The vacuum head of an IC pick-and-place robot needs an upright that hangs from the vertical axis' tool plate, carries the nozzle's shelf at its foot and the vacuum ejector on its front, and can be reset in height. Heights count from the tool plate's lowest row of M4 threads, which lie at ±9 mm from the middle and repeat every 18 mm upward: the shelf, 36 mm wide, meets the foot at −65 mm with three M3 screws 12 mm apart, 5 mm in front of the tool plate, and the ejector covers 25 to 51 mm, from 6 mm left to 45 mm right of the middle, on M3 screws in the middle, at 31 and 43 mm. The tool plate's own four M4 button screws have heads 7.6 mm across, which stand 2.2 mm out of its face at ±20 mm, 68 and 104 mm up. The nozzle's axis is 22 mm in front of the tool plate and its nut measures 16 mm across flats; later heads of 5 kg, accelerated upward at 5 m/s², load it with 74 N, and 60 are built a year.

The ejector sits on top of the upper mounting screws, so their heads must not stand out. That decides the shape: a 36 x 10 x 112 mm bar of 6061-T6, milled and anodised, with two grooves 8 mm wide and 4 mm deep in its front. An M4 cap head is 4 mm high and lies flush in them.

The four screw holes are in two rows 36 mm apart, twice the tool plate's pitch, which lets the stem move in 18 mm steps. It hangs on the lowest row, so every step goes up, toward the heads of the tool plate's own screws, which begin 16.2 mm from the middle. A stem 36 mm wide up to the top runs its corners 0.2 mm into them one step up, and its sides 1.8 mm into them further up. So the stem is 30 mm wide from 50 mm above the foot to the top, which clears the heads by 1.2 mm. The head's cable clamp, which is screwed to the tool plate 90 mm up, must find another place from the first step on: the ejector's air hose has 25 mm to it on the lowest row, and would have 7 mm one step up. The 10 mm land between the grooves takes the ejector's two M3 threads.

The grooves begin 10 mm above the foot. The shelf's three threads are drilled 8 mm deep from below and stay clear of them.

At 10 mm thick, the stem leaves nearly 3 mm to the corners of the nozzle's nut. The 6 mm behind the grooves would carry the load alone: 74 N x 19 mm / (21 x 6² / 6) = 11 MPa between the screw holes, which leave 21 mm of the 30 mm width.

The model, in build123d:

```python
"""Head stem.

Its origin is the middle of the foot's rear edge, on the tool plate's face and 65 mm below the plate's lowest row of threads; the front is -y.
The z and rows in the sizes below are heights above the floor, where that lowest row lies at 901.
"""

import math
from build123d import *

RIGHT = (1, 0, 0)
BACK = (0, 1, 0)
FRONT = (0, -1, 0)
UP = (0, 0, 1)
SIDES = (-1, 1)
CUT = Mode.SUBTRACT
COARSE = {2.5: 0.45, 3: 0.5, 4: 0.7, 5: 0.8, 6: 1, 8: 1.25, 10: 1.5}
CLEAR = {2.5: 2.9, 3: 3.4, 4: 4.5, 5: 5.5, 6: 6.6, 8: 9}

class TOOL_PLATE:
    wide, wall, z, grid = 48, 10, (895, 1017), 9
    rows = [1009 - 18 * k for k in range(7)]


class STEM:
    wide, wall, z, rows = 36, 10, (836, 948), TOOL_PLATE.rows[4::2]
    groove, groove_from, deep, bolts = 8, 10, 4, (-12, 0, 12)
    neck, neck_from = 30, 50  # the neck passes between the heads of the tool plate's own screws


class EJECTOR:
    x, deep, high, z = (-6, 45), 18, 26, 939
    bolts, window, window_x = (-7, 5), (9, 2.5), 32


def facing(point, way, along=None):
    """A place whose z points that way, and whose x lies along."""
    return Plane(point, x_dir=along, z_dir=way).location


def about(half, middle=0):
    return middle - half, middle + half


def outline(points):
    """A sketch through (u, v) or (u, v, corner radius)."""
    with BuildSketch() as sketch:
        Polygon(*[p[:2] for p in points], align=None)
        for radius in sorted({p[2] for p in points if len(p) > 2}):
            corners = [p[:2] for p in points if p[2:] == (radius,)]
            fillet([v for v in sketch.vertices() if any(math.dist((v.X, v.Y), c) < 1e-4 for c in corners)], radius)
    return sketch.sketch


def oblong(u, v, radius):
    return outline([(u[0], v[0], radius), (u[1], v[0], radius), (u[1], v[1], radius), (u[0], v[1], radius)])


def prism(sketch, axis, span, mode=Mode.ADD):
    """Extrudes a sketch in (y, z), (x, z) or (x, y) along the remaining axis."""
    plane, way = {"x": (Plane.YZ, RIGHT), "y": (Plane.XZ, BACK), "z": (Plane.XY, UP)}[axis]
    extrude(Pos(Vector(way) * min(span)) * plane.location * sketch, amount=abs(span[1] - span[0]), dir=way, mode=mode)


def block(x, y, z, mode=Mode.ADD):
    with Locations((min(x), min(y), min(z))):
        Box(*(abs(b - a) for a, b in (x, y, z)), align=Align.MIN, mode=mode)


def bosses(spots, way, d, length, mode=Mode.ADD):
    with Locations(*[facing(spot, way) for spot in spots]):
        Cylinder(d / 2, length, align=(Align.CENTER, Align.CENTER, Align.MIN), mode=mode)


def holes(spots, way, d, depth):
    bosses(spots, way, d, depth, CUT)


def tapped(spots, way, d, depth):
    """Blind threads, drilled two pitches deeper."""
    holes(spots, way, d, depth)
    holes(spots, way, round(d - COARSE[d], 2), depth + 2 * COARSE[d])


s, high = STEM, STEM.z[1] - STEM.z[0]
with BuildPart() as stem:
    block(about(s.wide / 2), (-s.wall, 0), (0, high))
    for side in SIDES:
        prism(oblong(about(s.groove / 2, side * TOOL_PLATE.grid), (s.groove_from, high + 10), 3.5), "y", (-s.wall, s.deep - s.wall), CUT)
        # The neck's sides are milled with the grooves' cutter
        prism(oblong(about(s.groove / 2, side * (s.neck + s.groove) / 2), (s.neck_from, high + 10), 3.5), "y", (-s.wall, 0), CUT)
    holes([(side * TOOL_PLATE.grid, 0, z - s.z[0]) for z in s.rows for side in SIDES], FRONT, CLEAR[4], s.wall)
    holes([(0, 0, EJECTOR.z + z - s.z[0]) for z in EJECTOR.bolts], FRONT, 3, s.wall)
    tapped([(x, -s.wall / 2, 0) for x in s.bolts], UP, 3, 7)

result = stem.part
```
